- Rear side piece of a short hanging sleeve on a robot chef's jacket. It closes the gap between the jacket and the sleeve's outer band.
- Datum: the jacket's side face, at the height of the jacket's lower edge; x outward, z up.
- The band's outer face runs through (42, 215), (28, 325), (44, 485), (30, 524) and (1, 524), rounded at the three inner corners with radii of 300, 81 and 15. The band is 1 mm cloth, cut with no allowance of its own, and is stitched on top of this piece's edge.
- The straight inner edge lies at x 1. It is sewn on top of the jacket's armhole allowance, which turns out into the sleeve as far as x 11, from z 243 to 511. The bottom stays open.
- Cloth on show, laundered with the jacket.
- One per machine, 300 a year.

The band has no spare cloth, so this piece has to bring the seam. It is polyester-cotton, cut flat with a 10 mm allowance along the curved edge, which is pressed over and lies inside the band. The stitching then goes through flat layers, and the cut edge is out of sight.

The flat stops 3 mm short of the band's outer face, which leaves room for the band and the folded allowance.

An allowance on a curve won't lie flat in one piece: it bunches round the shoulder and pulls tight in the hollow. So it is notched. The curve is taken in straight steps of at most 16 mm, with gaps of 2 mm or more between the tabs, and wider ones in the hollow, where the tabs would crowd each other in the flat cloth. The 12 notches are 9 mm deep and end behind the band, 1 mm past the fold. Cut right to the flat, each would leave a hole about 2 mm wide and deep beside the band, on show and free to fray. The narrow strip left under them is eased round the curve with the iron.

The inner edge and the hem have no allowance. The first is sewn on top of the jacket's allowance, and the second is the sleeve's open end. Both are cuts in woven cloth, 306 and 38 mm long, and left raw they would fray in the wash. So both are overlocked in matching thread, about 4 mm wide, before the piece is sewn in. The overlocker's knife is off, so that the piece keeps its size.

The jacket's allowance lies under only 268 mm of the inner edge. As drawn, the lowest 28 mm and the top 10 mm have nothing to be sewn on, and gape. Both ends must be whipped to the jacket's side by hand.

The model, in build123d:

```python
"""Left sleeve side. The rear one; its allowance lies inside the band.

Drawn lying flat: x runs outward from the jacket's side face, y is the height (the brief's z), and z runs from the piece's rear face into the sleeve.
"""

import math
from build123d import *

CLOTH = 1
ALLOWANCE, NOTCH, NOTCH_STEP = 10, 2, 16  # seams are lapped: the flat panel's allowance turns under the band, and is notched round curves
NOTCH_END = 3  # the notches end that far from the rear face, past the fold and behind the band
LEFT_SLEEVE_LINE = [(42, 215), (28, 325), (44, 485), (30, 524), (CLOTH, 524)]
LEFT_SLEEVE_RADII = [300, 80, 14]


def rounded_path(points, radii):
    """Lines through the points, with a tangent arc at each inner one."""
    edges, here = [], Vector(points[0])
    for before, at, after, radius in zip(points, points[1:], points[2:], radii):
        come, go = (Vector(at) - Vector(before)).normalized(), (Vector(after) - Vector(at)).normalized()
        back = radius * math.tan(math.acos(come.dot(go)) / 2)
        start, end = Vector(at) - come * back, Vector(at) + go * back
        edges += [Edge.make_line(here, start), Edge.make_tangent_arc(start, come, end)]
        here = end
    return edges + [Edge.make_line(here, points[-1])]


def folded(points, t, radii, plane):
    """The section of bent sheet: one face runs through the points, the metal lies to its left, and radii are inside ones."""
    points = [Vector(p) for p in points]
    lefts = [Vector(a.Y - b.Y, b.X - a.X).normalized() for a, b in zip(points, points[1:])]
    other = [points[0] + lefts[0] * t, *(p + (a + b) * (t / (1 + a.dot(b))) for p, a, b in zip(points[1:], lefts, lefts[1:])), points[-1] + lefts[-1] * t]
    turns_left = [a.cross(b).Z > 0 for a, b in zip(lefts, lefts[1:])]
    near = rounded_path(points, [r + t * left for r, left in zip(radii, turns_left)])
    far = rounded_path(other, [r + t * (not left) for r, left in zip(radii, turns_left)])
    return plane * Face(Wire([*near, Edge.make_line(points[-1], other[-1]), *far, Edge.make_line(other[0], points[0])]))


def flange(start, end, t, radius, drop):
    """Bends up from the edge of a flat that lies on z = 0, to the left of the way from start to end; drop is its height over the flat's underside."""
    start, way = Vector(start), Vector(end) - Vector(start)
    across = Plane(origin=start, x_dir=(way.Y, -way.X, 0), z_dir=-way)
    with BuildPart() as part:
        extrude(folded([(-t, 0), (radius + t, 0), (radius + t, drop)], t, [radius], across), way.length, dir=way.normalized())
    return part.part


RAW = (0, 0)  # no allowance: these edges are overlocked


def chords(points, radii):
    """A rounded path in short straight steps, which all stay on it or to its left."""
    path, steps = rounded_path(points, radii), [Vector(points[0])]
    for arc in path[1::2]:
        count, centre = math.ceil(arc.length / NOTCH_STEP), arc.arc_center
        if (arc % 0).cross(arc % 1).Z > 0:
            steps += [arc @ (k / count) for k in range(count + 1)]
        else:
            steps += [centre + (arc @ ((k + 0.5) / count) - centre) / math.cos(arc.length / arc.radius / count / 2) for k in range(count)]
    return [(p.X, p.Y) for p in (*steps, Vector(points[-1]))]


def seam(points, kind, then=RAW):
    """The corners of a run of like edges, each with the kind of the edge that leaves it."""
    return [*((p, kind) for p in points[:-1]), (points[-1], then)]


def notch_foot(start, end, mitre):
    """The uncut fold under half a notch, as far as the mitre."""
    with BuildPart() as part:
        add(flange(start, end, CLOTH, CLOTH, NOTCH_END))
        split(bisect_by=mitre)
    return part.part


def allowances(corners):
    """The flat, which lies to the left of the way round the corners, and the allowances on its edges."""
    points, kinds = [Vector(p) for p, _ in corners], [kind for _, kind in corners]
    ways = [(b - a).normalized() for a, b in zip(points, points[1:] + points[:1])]
    flat, trims, flaps = [], [], []
    for k, p in enumerate(points):
        come, go = ways[k - 1], ways[k]
        flat.append(p + (go * kinds[k - 1][1] - come * kinds[k][1]) / come.cross(go).Z)
        trims.append(NOTCH / 2 + (ALLOWANCE + 2 * CLOTH) * max(0, -come.cross(go).Z) / (1 + come.dot(go)))  # round a hollow they crowd each other when they lie flat
    for k, way in enumerate(ways):
        side, (start, end) = kinds[k - 1][0], (flat[k - 1] + ways[k - 1] * trims[k - 1], flat[k] - ways[k - 1] * trims[k])
        if side:
            pieces = [flange(start, end, CLOTH, CLOTH, ALLOWANCE + 2 * CLOTH)]
            if kinds[k][0]:  # the fold runs on round the corner, under the notch
                over, middle = NOTCH / 2, ways[k - 1] + way
                pieces += [notch_foot(end, flat[k] + ways[k - 1] * over, Plane(origin=flat[k], z_dir=middle * -1)),
                           notch_foot(flat[k] - way * over, flat[k] + way * trims[k], Plane(origin=flat[k], z_dir=middle))]
            flaps += [piece if side > 0 else piece.mirror(Plane.XY.offset(CLOTH / 2)) for piece in pieces]
    return Face(Wire.make_polygon(flat)), flaps


def cloth_panel(corners, opening=None):
    with BuildPart() as part:
        for outline, mode in ((corners, Mode.ADD), (opening, Mode.SUBTRACT))[:1 + bool(opening)]:
            flat, flaps = allowances(outline)
            extrude(flat, CLOTH, dir=(0, 0, 1), mode=mode)
            add(flaps)
    return part.part


line = chords(LEFT_SLEEVE_LINE, [r + CLOTH * (k > 0) for k, r in enumerate(LEFT_SLEEVE_RADII)])

result = cloth_panel([*seam(line, (1, 3 * CLOTH)), ((CLOTH, line[0][1]), RAW)])
```
